Under the floor of a sausage stuffer's cylinder, the meat has to turn from downward to forward. Please design the shell that guides it round.

It is welded to two flat plates at right angles: the cylinder's floor above and an outlet plate in front. Datum is the line where the floor's underside meets the outlet plate's back. The outlet is a 50 mm bore, centred 43 mm below the datum. The floor's opening is cut to suit your shell; it has to stay inside a 218 mm circle whose centre is 99.5 mm behind the datum. The machine's base lies 102 mm below the floor.

Pressure reaches 1.8 bar with a blocked nozzle. The shell is washed with the cylinder, by brush, from both openings, so there should be no corners for meat to stay in. Both plates are stainless 304. Quantity is 2,000 a year.

Sweeping one section through a quarter turn about the datum line gives a shell that meets both plates squarely. The section is a U, 58 mm wide and 72 mm deep, with a round bottom centred 43 mm from the datum. In the outlet plate that round is concentric with the bore, and its inner radius of 27.5 mm goes just outside the bore's 25 mm. In the floor it makes an opening of the same shape, whose corners stay about 6 mm inside the circle.

There are no inner corners along the sweep, and a brush reaches all of it. Welded only from outside, the seam with the outlet plate would be a square inner corner, with a 2.5 mm step round the lower half of the bore, where meat can stay. So it is also welded inside and ground to a hollow of 3 mm radius, the least that is usual for food, before the shell goes on the floor. The hollow fills the step and runs out at the bore's edge. I ask the floor's designer for the same 3 mm radius in the opening's two front corners, so that the hollow goes on flush through the floor. The shell hangs 72 mm down, so 30 mm stays free above the base.

I take 1.5 mm of 304, which draws and welds well. Pressure bends the flat sides most: taken as a clamped strip 43 mm wide, they see 0.18 x 43² / (2 x 1.5²) = 74 MPa, well below yield. At 2,000 a year a press tool pays: a laser-cut blank is drawn into the scoop, and its edges are trimmed to the two planes.

The model, in CadQuery:

```python
"""Elbow. A pressed scoop through a quarter turn, hanging evenly under its axis.

The axis is X, the brief's datum line. Turn the scoop +45 degrees about it to bring
its edges to the floor above and the outlet plate in front, at -Y.
The weld inside the front seam, ground to a hollow of 3 mm radius, is not drawn.
"""

import cadquery as cq

ELBOW_W = 58
ELBOW_R = 43
ELBOW_T = 1.5


def trough():
    """The elbow's U section, hanging from y = 0."""
    outer = ELBOW_W / 2
    inner = outer - ELBOW_T
    return (
        cq.Workplane("XZ")
        .moveTo(-outer, 0)
        .lineTo(-outer, -ELBOW_R)
        .threePointArc((0, -ELBOW_R - outer), (outer, -ELBOW_R))
        .lineTo(outer, 0)
        .lineTo(inner, 0)
        .lineTo(inner, -ELBOW_R)
        .threePointArc((0, -ELBOW_R - inner), (-inner, -ELBOW_R))
        .lineTo(-inner, 0)
        .close()
    )


result = (
    trough()
    .revolve(90, (0, 0, 0), (1, 0, 0))
    .rotate((0, 0, 0), (1, 0, 0), -45)
)
```
